Four M5 tie rods hold an electric cylinder's housing together, and each needs a nut at the front head that keeps wash water out of the rod's channel. Take the head's front face as datum. The nut seats at 7.5 mm, on the floor of an open corner pocket whose two walls stand 9.5 mm from the rod's centre; nothing may stand out of the front face. A 7.8 mm hole leads on from the floor through the 27 mm head, and the rod's threaded end begins only at 13 mm. Each nut is tightened to 2.5 N m, which is 2.5 kN. The yearly need is 4,000.

The rod ends 5.5 mm below the pocket floor, so the thread has to go down to it. The nut has a 7.5 mm sleeve, 14 mm long, that enters the 7.8 mm hole and takes the rod on 8.5 mm of thread. With the thread down there, the hexagon needs only 4 mm of height and stays 3.5 mm below the front face.

The M5 thread is blind, 11 mm deep from the sleeve's end, so no water can follow it. Water could still creep under the head and along the 0.15 mm gap round the sleeve, so the head is bedded in food-grade anaerobic sealant as the nut goes in. The sleeve is the weak section: 2,500 N on π/4 × (7.5² − 5²) = 24.5 mm² is 102 MPa, which 303 stainless carries. Under the head, about 39 mm² presses on the aluminium with 64 MPa.

It is turned complete from 10 mm hexagon bar, which supplies the spanner flats; 303 cuts freely.

CAD program (FreeCAD, mm):

```python
"""Tie nut. z = 0 is the hexagon's outer face, 3.5 mm behind the head's front face; z runs into the head."""

import math
import FreeCAD as App
import Part
from FreeCAD import Vector

COARSE = {2.5: 0.45, 3: 0.5, 5: 0.8}  # ISO metric pitches
BREAK = 0.3  # broken edge
M5 = 5
TIE_NUT_AF = 10
TIE_NUT_H = 4
SLEEVE_D = 7.5
SLEEVE_L = 14
SLEEVE_TAP = 11


def turned(*outline):
    """The solid turned about z from the corners (diameter, z) of its half section."""
    points = [Vector(d / 2, 0, z) for d, z in outline]
    face = Part.Face(Part.makePolygon(points + points[:1]))
    return face.revolve(Vector(0, 0, 0), Vector(0, 0, 1), 360)


def drilled(thread, depth):
    """How deep the tap drill goes for a thread of that depth."""
    return depth + 2 * COARSE[thread]


def tapped(thread, depth, z):
    """A blind tapped hole down from z: the thread at its major diameter, and the tap drill beyond it."""
    down = Vector(0, 0, -1)
    bore = Part.makeCylinder(thread / 2, depth, Vector(0, 0, z), down)
    drill = Part.makeCylinder((thread - COARSE[thread]) / 2, drilled(thread, depth), Vector(0, 0, z), down)
    return bore.fuse(drill)


def hexagon(across):
    radius = across / 2 / math.cos(math.radians(30))
    points = [Vector(radius * math.cos(math.radians(60 * k)), radius * math.sin(math.radians(60 * k)), 0) for k in range(6)]
    return Part.Face(Part.makePolygon(points + points[:1]))


def crown(across, z, way):
    """What a 30 degree chamfer takes off a hexagon's corners at its face z; way points into the metal."""
    return turned((across, z), (1.5 * across, z), (1.5 * across, z + way * across / 4 * math.tan(math.radians(30))))


end = TIE_NUT_H + SLEEVE_L
nut = hexagon(TIE_NUT_AF).extrude(Vector(0, 0, TIE_NUT_H))
nut = nut.cut(crown(TIE_NUT_AF, 0, 1))
sleeve = turned((0, TIE_NUT_H), (SLEEVE_D, TIE_NUT_H), (SLEEVE_D, end - BREAK), (SLEEVE_D - 2 * BREAK, end), (0, end))
nut = nut.fuse(sleeve).removeSplitter()
nut = nut.cut(tapped(M5, SLEEVE_TAP, end)).removeSplitter()

result = nut
Part.show(result)
```
